Between a 4 mm motor shaft and a moulded plastic wheel, this piece passes 0.12 N m at stall and a side load of 28 N that acts 11.3 mm out from the shaft's retaining clip, whose outer face is z = 0. The shaft measures 3.5 mm over its flat and ends at z = 8.3; the wheel offers a blind round bore of 5.92 mm, 7.3 deep, opening at z = 5; a key can come in radially at z = 2.5; and two screw heads close by leave a free circle of 11.5 mm diameter up to z = 0.3. Users take the wheel off and on many times, and 6,000 are made yearly.

Repeated fitting would soon strip a thread in plastic, so the hub is metal: free-cutting brass, turned, knurled and reamed from bar, then cross-drilled and tapped in a jig.

It has two diameters. The collar is 10 mm across and 5 long, which clears the neighbouring screw heads by 0.75 mm. It leaves 3 mm of metal round the bore, enough for six M3 threads and a set screw that doesn't stand out. The screw sits in the collar's middle, at z = 2.5, where the key arrives, and bears on the shaft's flat, so the drive can't slip round.

The shank is 6 mm across and 7 long, knurled and pressed into the wheel with 0.08 mm of interference. At stall the knurl carries 0.12 N m / 3 mm = 40 N round its edge. The collar's shoulder stops the press at the right depth.

The 4 mm bore goes right through, with a lead-in at both ends.

The part in FreeCAD (millimetres):

```python
"""Wheel hub. Its knurled end is z = 0, and the set screw's hole is on +x."""

import FreeCAD as App
import Part
from FreeCAD import Vector

LEAD_IN = 0.3
M3 = 3
HUB_D, HUB_COLLAR_L, HUB_BORE = 10, 5, 4  # a brass hub, slid on the shaft up to its clip and locked on its flat by a set screw
KNURL_D = 6
KNURL_L = 7
HUB_L = KNURL_L + HUB_COLLAR_L


def chamfered_bore(diameter, length, lead_in):
    """What a through hole with a lead-in at both ends takes away, from z = 0 up."""
    r = diameter / 2
    bore = Part.makeCylinder(r, length)
    bottom = Part.makeCone(r + lead_in, r, lead_in)
    top = Part.makeCone(r, r + lead_in, lead_in, Vector(0, 0, length - lead_in))
    return bore.fuse([bottom, top]).removeSplitter()


hub = Part.makeCylinder(KNURL_D / 2, KNURL_L)
hub = hub.makeChamfer(LEAD_IN, [e for e in hub.Edges if e.CenterOfMass.z < 0.01])
hub = hub.fuse(Part.makeCylinder(HUB_D / 2, HUB_COLLAR_L, Vector(0, 0, KNURL_L))).removeSplitter()
hub = hub.cut(chamfered_bore(HUB_BORE, HUB_L, LEAD_IN))
hub = hub.cut(Part.makeCylinder(M3 / 2, HUB_D, Vector(0, 0, HUB_L - HUB_COLLAR_L / 2), Vector(1, 0, 0)))

result = hub.removeSplitter()
Part.show(result)
```
